Four deep screw wells open on the underside of a window cleaning robot, 17 mm from wet glass, and each needs a plug that keeps damp and dirt out. The well is round, 6.6 mm across at its mouth, and narrows by 0.02 mm for each millimetre of depth; the screw's head lies more than 30 mm down. The plug must end flush with the underside, stay in by itself, go in by thumb and come out again for repairs, and 200,000 are used a year.

A plug that holds by itself in a smooth, tapering hole has to be elastic, so I mould it in TPE. It is 4 mm long.

A bead 7 mm across runs round the middle. The well measures about 6.5 mm there, so the bead is squeezed by nearly 0.5 mm on the diameter, which both seals and holds. Above and below the bead the body is 6.5 mm or less and goes in freely. The leading end tapers to 5.9 mm to find the hole.

A blind bore of 3.5 mm from the inner end lets the wall give inward as the bead passes. It leaves a face 1.5 mm thick. That face is 6.4 mm across, so a pointed tool can get in at the edge and lift the cap.

The mould parts on the bead, the widest line, and both halves draw straight.

The part in build123d (millimetres):

```python
"""Screw cap."""

import math
from build123d import *

RIB = 1.2
DRAFT = 0.8
CAP_D, CAP_H, CAP_BEAD_D = 6.5, 4, 7
UP = (Align.CENTER, Align.CENTER, Align.MIN)


def pegs(spots, d, root, tip, mode=Mode.ADD, draft=DRAFT):
    """Drafted bosses or cored holes, d across at the tip and wider toward the root."""
    radii = (d / 2 + abs(tip - root) * math.tan(math.radians(draft)), d / 2)
    with Locations(*[(x, y, min(root, tip)) for x, y in spots]):
        Cone(*(radii if tip > root else radii[::-1]), abs(tip - root), align=UP, mode=mode)


CENTRE = [(0, 0)]

with BuildPart() as cap:
    r, mid = CAP_D / 2, CAP_H / 2
    with BuildSketch(Plane.XZ):
        Polygon((0, 0), (r - 0.05, 0), (r, mid - 0.7), (CAP_BEAD_D / 2, mid), (r, mid + 0.7), (r - 0.3, CAP_H), (0, CAP_H), align=None)
    revolve(axis=Axis.Z)
    pegs(CENTRE, CAP_D - 2.5 * RIB, CAP_H, 1.5, Mode.SUBTRACT)

result = cap.part
```
